Background: a toy's 12,000 rpm motor drives its wheel through two pairs of spur gears. This is the first gear, on the motor shaft.
- Shaft: 1 mm steel, knurled to 1.08 mm, ending 3.4 mm from the motor's face. The motor's boss takes up the first 1 mm.
- Mating gear: acetal, 36 teeth, module 0.3, 20° pressure angle, profile shift -0.3, on centres of 6.75 mm. Its teeth are 1.6 mm wide, from 1.6 to 3.2 mm off the motor's face, and it floats 0.15 mm each way.
- Reduction: 4:1.
- Torque: up to 0.8 mN m with the wheel held, in both directions.
- The assembler has a small bench press, and no glue.
- Two per toy, 200,000 a year.

A 4:1 reduction against 36 teeth gives 9 teeth, and the centres of 6.75 mm then match the standard distance for module 0.3.

So few teeth would be weak at the root, so the profile is shifted by +0.3, the opposite of the mating gear's. That leaves about 0.45 mm of plastic between the knurl and the tooth roots. It's injection moulded in PA6, which is tough enough for the knurl to cut in without splitting it, and which runs on acetal as an unlike pair.

The bore is 0.99 mm with a small lead-in. At the 1.35 mm pitch radius, 0.8 mN m puts only 0.6 N on a tooth.

At 2 mm wide, it covers the other gear's 1.6 mm face wherever that floats. Its outer end finishes flush with the shaft, so a flat anvil sets the press depth, and the inner end stays 0.4 mm clear of the motor's boss.

The model, in build123d:

```python
"""Pinion. z runs outward along the shaft from the pinion's inner end, which sits 1.4 mm off the motor's face."""

import math
from build123d import *

MODULE, BACKLASH, SHIFT = 0.3, 0.03, 0.3
PINION_TEETH, WHEEL_TEETH, STEP_TEETH, AXLE_TEETH = 9, 36, 12, 36
ADDENDUM, DEDENDUM = {PINION_TEETH: 0.97, STEP_TEETH: 1.03, WHEEL_TEETH: 1.2, AXLE_TEETH: 1.2}, 1.5  # in modules
MOTOR_SHAFT_D = 1
ON_KNURL = 0.01
PINION_WIDTH = 2
SIDES = (1, -1)


def turned(*profile):
    """A solid of revolution about z from (radius, z) corners."""
    with BuildPart() as part:
        with BuildSketch(Plane.XZ):
            Polygon(*profile, align=None)
        revolve(axis=Axis.Z)
    return part.part


def gear(teeth, shift, phase=0):
    """Involute teeth of 20 degrees, one of them on +x unless turned by phase pitches."""
    pressure, pitch = math.radians(20), MODULE * teeth / 2
    base, root, tip = pitch * math.cos(pressure), pitch + MODULE * (shift - DEDENDUM), pitch + MODULE * (shift + ADDENDUM[teeth])
    involute = lambda angle: math.tan(angle) - angle
    thick = MODULE * (math.pi / 2 + 2 * shift * math.tan(pressure)) - BACKLASH
    half = lambda r: thick / pitch / 2 + involute(pressure) - involute(math.acos(min(base / r, 1)))
    start = max(base, root)
    with BuildSketch() as outline:
        with BuildLine():
            for k in range(teeth):
                at = lambda r, way, k=k: Vector(r, 0).rotate(Axis.Z, 360 * (k + phase) / teeth + way * math.degrees(half(r)))
                for way in SIDES:
                    ThreePointArc(at(start, way), at((start + tip) / 2, way), at(tip, way))
                    if start > root:
                        Line(at(root, way), at(start, way))
                Line(at(tip, -1), at(tip, 1))
                Line(at(root, 1), at(root, -1, k + 1))
        make_face()
    return outline.sketch


def gear_bore(d, length):
    return turned((0, 0), (d / 2 + 0.1, 0), (d / 2, 0.2), (d / 2, length), (0, length))


with BuildPart() as pinion:
    extrude(gear(PINION_TEETH, SHIFT), PINION_WIDTH, dir=(0, 0, 1))
    add(gear_bore(MOTOR_SHAFT_D * (1 - ON_KNURL), PINION_WIDTH), mode=Mode.SUBTRACT)

result = pinion.part
```
